- Closes the motor end of a gearbox, carries its input shaft and holds up the motor.
- Datum: main axis; z from the motor's flange face toward the gears.
- Motor: IEC 100/112 B5, flange 250, spigot 180, four M12 on 215 at 45°; 450 N acting 180 in front.
- Input shaft: bearings 90 x 18 from z 27 and 90 x 23 from z 76, the second loaded with 4.5 kN; shim and circlip behind it; seal 72 x 8, renewed from the motor side.
- Countershaft at (42.3, −79.5): bearing 62 x 17 from z 91.5.
- Housing and gasket at z 109: outline R131 about the axis, R92.5 about (±42.3, −79.5), tangents between. M6 screws come from the housing at (±59.3, 102.6), (±116.7, 20.6), (±121.9, −72), (±103.5, −130.9), (±36, −159.5); 8 mm pins at (47.1, 109.6), (−22, −159.5).
- Oil stands 37 below the axis and drains here through G1/4.
- 1,500 a year.

One iron casting joins the motor flange to the joint plate through a round neck, with a sand ring core forming the gap behind the flange.

- **Neck:** 110 mm outside, round a 90 mm bore. The motor's weight bends it with 450 × 238 = 107 N·m, only about 1.5 MPa. Two side ribs, 9 mm thick, brace the neck against the plate.
- **Bearings:** both input bearings are 90 mm outside, so one straight bore takes them from the gear side, with a groove for the circlip.
- **Seal:** its seat opens toward the motor. The shoulder behind it stands 33 mm below the axis, 4 mm above the oil, so a seal can be changed without draining. A cast way under the bearings leads oil to and from the seal's chamber.
- **Screws:** the M6 holes are blind, drilled 12 mm into a 15 mm plate, so no thread opens a leak.
- **Drain:** the G1/4 port sits 147 mm below the axis, near the bottom of the sump.

CAD program (CadQuery, mm):

```python
"""Cover."""

from math import acos, cos, degrees, radians, sin, tan
import cadquery as cq

CENTRES, COUNTER_ANGLE = 90, -62  # the countershaft lies in one of the two lower corners
COUNTER = (CENTRES * cos(radians(COUNTER_ANGLE)), CENTRES * sin(radians(COUNTER_ANGLE)))
TOP_R, CORNER_R = 131, 92.5  # outline of the joint
BOTTOM = COUNTER[1] - CORNER_R
GASKET_GAP = 0.5
EDGE_BREAK = 0.5  # on the cut edges of the case that a hand meets
BEARINGS = {6011: (55, 90, 18), 6308: (40, 90, 23), 6305: (25, 62, 17), "NJ305": (25, 62, 17), 6209: (45, 85, 19), 6309: (45, 100, 25)}
SHIM_T, END_PLAY = 1, 0.2  # each shaft's shim is picked to leave this play
SEAT_FIT, WHEEL_FIT = 0.01, 0.03  # k6 at the shaft end and under bearings, whose bores run 0 to 0.01 small; p6 under gears
IN_SEAL = (52, 72, 8)
SEAL_STOP = 3
OIL_WAY_W, OIL_WAY_DEPTH, BEARING_SHOULDER = 8, 4, 6
COVER_TAP = (6, 10.5, 5, 12)
DOWEL_SLIP = (8.03, 9, 7.8, 10)
PAD_W = 19
WIDE_PAD_W = 40
EDGE_R = 3
DRAFT = 2
SCREW_INSET = 12.5
DOWEL_OFFSET = 14
PORT_D = 13.16
PORT_SEAT = 20
DRAIN_AT = (0, -147)
FLANGE_D, FLANGE_T, RECESS_D, RECESS_DEPTH, BOLT_CIRCLE, BOLT_HOLE = 250, 13, 180, 7, 215, 14
RECESS_FILLET, DISH_D, DISH_DEPTH = 2, 80, 10.5  # the floor of the dish is the input seal's back
CROWN_Z, PLATE_Z, COVER_L = 58, 94, 109
CROWN_INSET, CROWN_TAPER, CROWN_FILLET, CHIN_Y, CHIN_R = 36.5, 15, 8, -113.5, 6
TOP_BOSS_W, TOP_BOSS_Y, TOP_BOSS_Z = 44, 106, 52
COVER_RIB_T, SIDE_RIB_Y, SIDE_RIB_X, LOW_RIB, RIB_FILLET = 9, -4, 128, (39, -158), 2
DRAIN_PAD_W, DRAIN_PAD_H = 40, 2
NECK_R, NECK_FLARE, COVER_WALL, RELIEF_INSET = 55, (95, 25), 8, 26
COUNTER_BOSS_R, POCKET_D = 42, 50
CHAMBER_Z, FRONT_BEARING_Z, INPUT_GROOVE = 23, 27, (93.5, 3.15, 3)
DRAIN_SEAT = PLATE_Z - DRAIN_PAD_H + 1.5
SEAL_SEAT = [(IN_SEAL[1] / 2 + dr, z) for dr, z in ((2, RECESS_DEPTH), (0, DISH_DEPTH + 0.5), (0, DISH_DEPTH + IN_SEAL[2]),
                                                    (-SEAL_STOP, DISH_DEPTH + IN_SEAL[2]), (-SEAL_STOP, CHAMBER_Z))]  # open to the motor side
JOINT = COVER_L + GASKET_GAP
INPUT_Z = 9 - JOINT
COUNTER_Z = -18
INPUT_STEPS = [(IN_SEAL[0], 18, True), (55 + SEAT_FIT, 18, True), (62, 10, False), (50, 21, False), (40 + SEAT_FIT, 23, True), (36, 13.5, False), (28 + WHEEL_FIT, 35, True)]
CHAMFER = 1
REAR_BEARING_Z = sum(s[1] for s in INPUT_STEPS[:4]) + INPUT_Z + JOINT
INPUT_CLIP_Z = REAR_BEARING_Z + BEARINGS[6308][2] + END_PLAY + SHIM_T
COVER_SEATS = [(BEARINGS[6011][1], FRONT_BEARING_Z, (0, 0)), (BEARINGS[6305][1], JOINT + COUNTER_Z - END_PLAY, COUNTER)]  # diameter, floor, place
SIDE_ANGLE = COUNTER_ANGLE + degrees(acos((TOP_R - CORNER_R) / CENTRES))  # where the straight side leaves both arcs


def polar(r, angle, about=(0, 0)):
    return about[0] + r * cos(radians(angle)), about[1] + r * sin(radians(angle))


HALF_PADS = [(polar(TOP_R, 60), 60, WIDE_PAD_W), (polar(TOP_R, 10), 10, PAD_W), (polar(CORNER_R, 5, COUNTER), SIDE_ANGLE, PAD_W),
             (polar(CORNER_R, -40, COUNTER), -40, PAD_W), ((36, BOTTOM), -90, WIDE_PAD_W)]
PADS = HALF_PADS + [((-x, y), 180 - angle, w) for (x, y), angle, w in HALF_PADS]
SCREWS = [polar(-SCREW_INSET, angle, at) for at, angle, _ in PADS]
DOWELS = [polar(DOWEL_OFFSET, PADS[i][1] + 90, SCREWS[i]) for i in (0, -1)]


def outline(inset, z):
    """The egg shape of the case: an arc round the main axis and one round each lower corner."""
    top, corner = TOP_R - inset, CORNER_R - inset
    left = (-COUNTER[0], COUNTER[1])
    return (
        cq.Workplane("XY", origin=(0, 0, z))
        .moveTo(*polar(corner, -90, COUNTER))
        .threePointArc(polar(corner, (SIDE_ANGLE - 90) / 2, COUNTER), polar(corner, SIDE_ANGLE, COUNTER))
        .lineTo(*polar(top, SIDE_ANGLE))
        .threePointArc(polar(top, 90), polar(top, 180 - SIDE_ANGLE))
        .lineTo(*polar(corner, 180 - SIDE_ANGLE, left))
        .threePointArc(polar(corner, 225 - SIDE_ANGLE / 2, left), polar(corner, 270, left))
        .close()
    )


def tapered_outline(inset, z0, z1, taper):
    """A body of the egg shape that narrows from z0 to z1."""
    narrow = inset + abs(z1 - z0) * tan(radians(taper))
    return cq.Workplane(obj=cq.Solid.makeLoft([outline(inset, z0).val(), outline(narrow, z1).val()], True))


def bore(d, z0, z1, places=((0, 0),)):
    return cq.Workplane("XY", origin=(0, 0, z0)).pushPoints(list(places)).circle(d / 2).extrude(z1 - z0)


def rounded(points, *rounds):
    """A polygon with some corners rounded, each given as (corner, radius)."""
    sketch = cq.Sketch().polygon([*points, points[0]])
    for corner, r in rounds:
        sketch = sketch.vertices(cq.NearestToPointSelector((*corner, 0))).fillet(r).reset()
    return sketch


def turned(points, *rounds, at=(0, 0)):
    """A body of revolution from (radius, z) points."""
    section = cq.Workplane("XZ", origin=(*at, 0)).placeSketch(rounded(points, *rounds))
    return section.revolve(360, (0, 0, 0), (0, 1, 0))


def boss(r, foot, top, at=(0, 0)):
    """A round cast boss with draft, blended into the wall at foot."""
    sunk, root = foot + (1 if foot > top else -1), r + abs(top - foot) * tan(radians(DRAFT))
    return turned([(0, top), (r, top), (root, foot), (root + EDGE_R, foot), (root + EDGE_R, sunk), (0, sunk)],
                  ((root, foot), EDGE_R), at=at)


def oil_way(d, floor, shoulder, mouth):
    """The chamber between a seal and the bearing seat of diameter d, and the way under that seat, which falls toward the sump."""
    length, spread = OIL_WAY_W + 2 * OIL_WAY_DEPTH, 2 * (mouth - floor) * tan(radians(DRAFT / 2))
    way = (
        cq.Workplane("XY", origin=(0, OIL_WAY_W / 2 - d / 2, floor))
        .slot2D(length, OIL_WAY_W, 90)
        .workplane(offset=mouth - floor)
        .slot2D(length + spread, OIL_WAY_W + spread, 90)
        .loft()
    )
    r = d / 2 - BEARING_SHOULDER
    return way.union(turned([(0, floor), (r - 1, floor), (r, shoulder), (r, 2 * shoulder - floor), (0, 2 * shoulder - floor)]))


def prism(points, plane, width):
    return cq.Workplane(plane).polyline(points).close().extrude(width / 2, both=True)


def rib(tip, heading, length, height):
    """A triangular rib on the cover's plate, blended into it; it rises from its tip."""
    t, flare = COVER_RIB_T / 2, COVER_RIB_T / 2 + RIB_FILLET + 0.5
    section = rounded([(t, -height), (t, 0), (flare, 0), (flare, 1), (-flare, 1), (-flare, 0), (-t, 0), (-t, -height)],
                      ((t, 0), RIB_FILLET), ((-t, 0), RIB_FILLET))
    return (
        cq.Workplane("YZ")
        .placeSketch(section)
        .extrude(length)
        .intersect(prism([(0, 1), (0, 0), (length, -height), (length, 1)], "XZ", 4 * flare))
        .rotate((0, 0, 0), (0, 0, 1), heading)
        .translate((*tip, PLATE_Z))
    )


def plate_with(raised):
    """The cover's plate with one raised shape blended into it."""
    body = outline(0, PLATE_Z).extrude(COVER_L - PLATE_Z).faces("<Z").edges().fillet(EDGE_R).union(raised)
    plate = body.faces("|Z").filter(lambda face: abs(face.Center().z - PLATE_Z) < 1e-3).val()
    body = body.newObject(plate.innerWires()[0].Edges()).fillet(CROWN_FILLET)
    return body.faces("<Z").edges().fillet(EDGE_R - 1)


def crown(wall=0):
    """The raised middle of the cover, flat underneath; with wall, the room in it."""
    foot, top, chin = PLATE_Z + wall, CROWN_Z + wall, CHIN_Y + wall
    lean = tan(radians(DRAFT))
    above_chin = [(chin - lean, foot + 1), (chin + (foot - top + 1) * lean, top - 1), (TOP_R, top - 1), (TOP_R, foot + 1)]
    return (
        tapered_outline(CROWN_INSET + 0.75 * wall, foot, top, CROWN_TAPER)
        .intersect(prism(above_chin, "YZ", 4 * TOP_R))
        .faces("<Y").edges("not |X").fillet(CHIN_R)
    )


def cover_room():
    floor = CROWN_Z + COVER_WALL
    room = crown(COVER_WALL).faces("<Z").edges().fillet(EDGE_R)
    room = room.union(tapered_outline(RELIEF_INSET, COVER_L, PLATE_Z + COVER_WALL, 30))
    for at, r in (((0, 0), NECK_R), (COUNTER, COUNTER_BOSS_R)):
        room = room.cut(boss(r, floor, COVER_L, at))
    pocket = turned([(0, floor), (POCKET_D / 2, floor), (POCKET_D / 2 + 1.5, COVER_L), (0, COVER_L)], at=COUNTER)
    return room.union(pocket).union(oil_way(BEARINGS[6011][1], CHAMBER_Z, FRONT_BEARING_Z, COVER_L))


def top_boss():
    height = PLATE_Z - TOP_BOSS_Z
    lean = height * tan(radians(DRAFT))
    foot = cq.Sketch().rect(TOP_BOSS_W, TOP_BOSS_Y).vertices().fillet(EDGE_R + 2).reset()
    top = cq.Sketch().rect(TOP_BOSS_W - 2 * lean, TOP_BOSS_Y - 2 * lean).vertices().fillet(EDGE_R + 2 - lean).reset()
    return (
        cq.Workplane("XY", origin=(0, TOP_BOSS_Y / 2, PLATE_Z))
        .placeSketch(foot, top.moved(cq.Location((0, 0, -height))))
        .loft()
    )


def cover_outside():
    body = plate_with(crown()).union(plate_with(top_boss()))
    for side in (1, -1):
        body = body.union(rib((side * SIDE_RIB_X, SIDE_RIB_Y), 90 + side * 90, SIDE_RIB_X - NECK_R + 1, PLATE_Z - FLANGE_T))
        body = body.union(rib((side * LOW_RIB[0], LOW_RIB[1]), 90, CHIN_Y + 2 - LOW_RIB[1], PLATE_Z - CROWN_Z - 2))
    drain_pad = cq.Workplane("XY", origin=(0, BOTTOM, PLATE_Z - DRAIN_PAD_H)).box(
        DRAIN_PAD_W, CHIN_Y - BOTTOM + 1, DRAIN_PAD_H + EDGE_R, centered=(True, False, False))
    flange = turned(
        [(0, DISH_DEPTH), (IN_SEAL[1] / 2, DISH_DEPTH), (DISH_D / 2, RECESS_DEPTH), (RECESS_D / 2, RECESS_DEPTH), (RECESS_D / 2, 0), (FLANGE_D / 2, 0),
         (FLANGE_D / 2, FLANGE_T), (NECK_FLARE[0], FLANGE_T), (NECK_R, NECK_FLARE[1]), (NECK_R, CROWN_Z), (NECK_R + 6, CROWN_Z), (NECK_R + 6, CROWN_Z + 1), (0, CROWN_Z + 1)],
        ((IN_SEAL[1] / 2, DISH_DEPTH), 2 * EDGE_R),
        ((DISH_D / 2, RECESS_DEPTH), 2 * EDGE_R),
        ((RECESS_D / 2, RECESS_DEPTH), RECESS_FILLET),
        ((NECK_R, NECK_FLARE[1]), 5),
        ((NECK_R, CROWN_Z), 5),
    )
    return body.union(drain_pad).union(flange)


part = cover_outside().cut(cover_room())
part = part.cut(turned([(0, RECESS_DEPTH), *SEAL_SEAT, (0, CHAMBER_Z)]))
for d, floor, at in COVER_SEATS:
    part = part.cut(bore(d, floor, COVER_L, [at]))
    # Chamfer on the mouth of the bore
    part = part.cut(turned([(0, COVER_L), (d / 2 + CHAMFER, COVER_L), (d / 2, COVER_L - CHAMFER), (0, COVER_L - CHAMFER)], at=at))

# The circlip starts at INPUT_CLIP_Z and bears on the groove's far side
groove_d, groove_w, clip_t = INPUT_GROOVE
part = part.cut(bore(groove_d, INPUT_CLIP_Z + clip_t - groove_w, INPUT_CLIP_Z + clip_t))

part = part.cut(cq.Workplane("XY").polarArray(BOLT_CIRCLE / 2, 45, 360, 4).circle(BOLT_HOLE / 2).extrude(FLANGE_T))
part = part.faces("<Z").edges().chamfer(EDGE_BREAK)

for places, (d, depth, drill, drill_depth) in ((SCREWS, COVER_TAP), (DOWELS, DOWEL_SLIP)):
    part = part.cut(bore(d, COVER_L - depth, COVER_L, places))
    part = part.cut(bore(drill, COVER_L - drill_depth, COVER_L, places))
part = part.cut(bore(PORT_SEAT, DRAIN_SEAT - 2, DRAIN_SEAT, [DRAIN_AT]))
part = part.cut(bore(PORT_D, DRAIN_SEAT, COVER_L, [DRAIN_AT]))

result = part
```
